This block joins two crossed joints in a small robot's left ankle and, upside down, in its right hip. z is the pitch axis, outward; x runs backward, y up; mm.

- Pitch servo: case 23 x 12, x = -5.3 to 17.7, bottom z = -11.3. Ears, 1.5 thick, rest at z = 3.7, with 2 x 6 screws at x = -7.7 and 20.1. Lead leaves the bottom at x = 14.9.
- Leg plate: a ring bored 7.25, its edge at z = -13.1, its plate at z = -16.3, needs a pivot on the pitch axis.
- Roll axis: along x at y = -22, z = -2.5. The foot's 7 mm peg runs from x = -5.1 to -8.1; its spline tip is at x = 25.4.
- Separate rear cheek: 3.5 thick, face x = 24; mortise 1.5 x 4.5, 1.6 deep, at y = -4.7, z = -2.5; holes for 1.7 x 8 screws 4.2 either side along z.
- Loads: 28 N on the front peg; 0.2 N m on each axis.
- 10,000 a year.

Two servo joints have to cross within 22 mm, so the pitch servo's holder is also the top of the roll fork. It is an ABS moulding. The servo drops in from the open side, and a hollow peg, 7 mm across and 3 long, stands under the 1.2 mm floor for the leg plate. A slot beside it lets the lead out.

The foot's peg and spline measure 33.5 mm, and the fork is 32.6 inside, so one cheek must be separate. The front one is moulded in, about 3.4 mm thick and 12 wide at its tip, with a 7.25 mm ring. The 28 N acts some 3.5 mm off its middle, which gives about 6 MPa.

At the rear, 5.9 mm of plastic behind the servo holds the tenon and two pilots 5.1 mm deep. A pocket beside them cores out the rest.

The model, in build123d:

```python
"""Cross block A."""

import math
from functools import cache
from build123d import *

DRAFT = 0.7
SLOPE = math.tan(math.radians(DRAFT))
LEAD_IN = 0.3
SERVO_MID = 6.2
EAR_Z = 3.7
EAR_PITCH = 27.8
EAR_HOLES = (SERVO_MID - EAR_PITCH / 2, SERVO_MID + EAR_PITCH / 2)
LEAD_X = 14.9
PILOT_D = 1.36
EAR_PILOT_D = 1.6
PILOT_DEPTH = 5.1
FLOOR_Z, FLOOR_T = -12.8, 1.4
HOLDER_W = 15.2
POCKET_L, POCKET_W, POCKET_DEPTH = 23.8, 12.8, 15.3  # 23.4 x 12.4 at its floor, which lies 0.3 under the case
SLOT_L, SLOT_W = 3.2, 9
PEG_D, PEG_L, PEG_PLAY = 7, 3, 0.25
RING_D = 11
RING_H = 3.2
FORK = 16.3
PLATE_W = 12.4
SCREW_Y = 4.2
TENON_T = 1.4
TENON_W = 4.4
TENON_H = 1.4
CHEEK_REACH = 17.3
CROSS = 22
ROLL_IN = 2.5
BLOCK_FRONT, BLOCK_REAR, BLOCK_STEP, BLOCK_FACET = -9.9, 24, 2.1, 4
BLOCK_RAMP, BLOCK_TIP_R = (3, 5.8), 6  # the front cheek steps forward between these two distances from the pitch axis
ROLL_Y = BLOCK_REAR - FORK


def outline(points, plane=Plane.XY):
    """A polygon; a third number rounds that corner."""
    with BuildSketch(plane) as sketch:
        turning = sum(a[0] * b[1] - a[1] * b[0] for a, b in zip(points, [*points[1:], points[0]]))
        Polygon(*[p[:2] for p in points][::1 if turning > 0 else -1], align=None)
        for x, y, radius in (p for p in points if len(p) > 2):
            fillet(sketch.vertices().sort_by_distance((x, y, 0))[0], radius)
    return sketch.sketch


def patch(x0, x1, y0, y1, plane=Plane.XY, radius=0):
    corners = [(x0, y0), (x1, y0), (x1, y1), (x0, y1)]
    return outline([(*c, radius) for c in corners] if radius else corners, plane)


def discs(places, d, plane=Plane.XY):
    with BuildSketch(plane) as sketch:
        with Locations(*places):
            Circle(d / 2)
    return sketch.sketch


def turned(profile, plane=Plane.XY, mode=Mode.ADD):
    """Revolves (radius, height) points about the plane's z."""
    section = Plane(plane.origin, plane.x_dir, -plane.y_dir)
    revolve(outline(profile, section), Axis(plane.origin, plane.z_dir), mode=mode)


def pilots(places, plane, d=PILOT_D):
    """Blind screw pilots under the plane."""
    extrude(discs(places, d + PILOT_DEPTH * SLOPE, plane), -PILOT_DEPTH, taper=DRAFT, mode=Mode.SUBTRACT)


def tenon(plane):
    """Stands on the block's rear face, between its two pilots, which lie along the plane's y."""
    x, y = TENON_T / 2, TENON_W / 2
    extrude(patch(-x, x, -y, y, plane), TENON_H - LEAD_IN)
    extrude(patch(-x, x, -y, y, plane.offset(TENON_H - LEAD_IN)), LEAD_IN, taper=35)


def bar_end(plane):
    """Where the rear cheek is screwed on."""
    tenon(plane)
    pilots([(0, -SCREW_Y), (0, SCREW_Y)], plane)


@cache
def pocket_room(depth):
    """The room for a servo's case, with its lead-in."""
    x0, x1, y, rim = SERVO_MID - POCKET_L / 2, SERVO_MID + POCKET_L / 2, POCKET_W / 2, Plane.XY.offset(EAR_Z)
    with BuildPart() as room:
        extrude(patch(x0, x1, -y, y, rim), -depth, taper=DRAFT)
        extrude(patch(x0 - LEAD_IN, x1 + LEAD_IN, -y - LEAD_IN, y + LEAD_IN, rim), -2 * LEAD_IN, taper=45)
    return room.part


def servo_pocket(plane, depth):
    add(plane * pocket_room(depth), mode=Mode.SUBTRACT)
    pilots([(x, 0) for x in EAR_HOLES], plane.offset(EAR_Z), EAR_PILOT_D)


def servo_seat(plane=Plane.XY):
    """Pocket, ear pilots, lead slot and the hollow idler peg."""
    servo_pocket(plane, POCKET_DEPTH)
    floor, r = plane.offset(FLOOR_Z), PEG_D / 2
    extrude(patch(LEAD_X - SLOT_L / 2, LEAD_X + SLOT_L / 2, -SLOT_W / 2, SLOT_W / 2, floor), FLOOR_T + 0.1, mode=Mode.SUBTRACT)
    turned([(0, 0), (r, 0), (r, LEAD_IN - PEG_L), (r - LEAD_IN, -PEG_L), (0, -PEG_L)], floor)
    turned([(0, FLOOR_T), (r - 1.3, FLOOR_T), (r - 1.4, FLOOR_T - PEG_L), (0, FLOOR_T - PEG_L)], floor, Mode.SUBTRACT)


def idler_ring(plane=Plane.XY):
    """The bearing for a holder's peg, on a cheek whose inner face is the plane."""
    r, outer = (PEG_D + PEG_PLAY) / 2, RING_D / 2
    turned([(r, 0.2), (outer, 0.2), (outer - 0.1, -RING_H), (r + LEAD_IN, -RING_H), (r, LEAD_IN - RING_H)], plane)


@cache
def make_cross_block_a():
    """Left ankle and right hip: holds a pitch servo and carries the front cheek of the roll fork."""
    facet, y, inner = math.tan(math.radians(BLOCK_FACET)), HOLDER_W / 2, ROLL_Y - FORK
    levels = [(z, abs(z + ROLL_IN)) for z in (FLOOR_Z, -ROLL_IN, EAR_Z)]
    with BuildPart() as block:
        sections = []
        for z, off in levels:
            face = BLOCK_FRONT + off * facet
            sections.append(outline([(face + 0.1, 0), (face + 0.1, 0.1 - BLOCK_RAMP[0]), (face - BLOCK_STEP, -BLOCK_RAMP[1]), (face - BLOCK_STEP, -CROSS - PLATE_W),
                                     (inner - off * SLOPE, -CROSS - PLATE_W), (inner - off * SLOPE, 0)], Plane.XY.offset(z)))
        loft(sections, ruled=True)
        with BuildSketch(Plane.YZ) as cheek:
            with Locations((-CROSS, -ROLL_IN)):
                Circle(BLOCK_TIP_R)
            Polygon((-CROSS, -ROLL_IN - BLOCK_TIP_R), (0, -9.8), (0, EAR_Z), (-y, EAR_Z), (-CROSS, BLOCK_TIP_R - ROLL_IN), align=None)
        extrude(cheek.sketch, -BLOCK_REAR, mode=Mode.INTERSECT)
        loft([patch(BLOCK_FRONT + off * facet, BLOCK_REAR, off * SLOPE - y, y - off * SLOPE, Plane.XY.offset(z)) for z, off in levels], ruled=True)
        servo_seat()
        idler_ring(Plane((inner, -CROSS, -ROLL_IN), (0, 0, 1), (-1, 0, 0)))
        rear = Plane.YZ.offset(BLOCK_REAR)
        bar_end(rear.shift_origin((BLOCK_REAR, CHEEK_REACH - CROSS, -ROLL_IN)))
        cored = [(-2.9, FLOOR_Z + FLOOR_T), (y - FLOOR_T, FLOOR_Z + FLOOR_T), (y - FLOOR_T, EAR_Z - FLOOR_T), (2, EAR_Z - FLOOR_T), (2, -2.7), (-2.9, -2.7)]
        extrude(outline(cored, rear), -4.7, taper=1, mode=Mode.SUBTRACT)
    return block.part


result = make_cross_block_a()
```
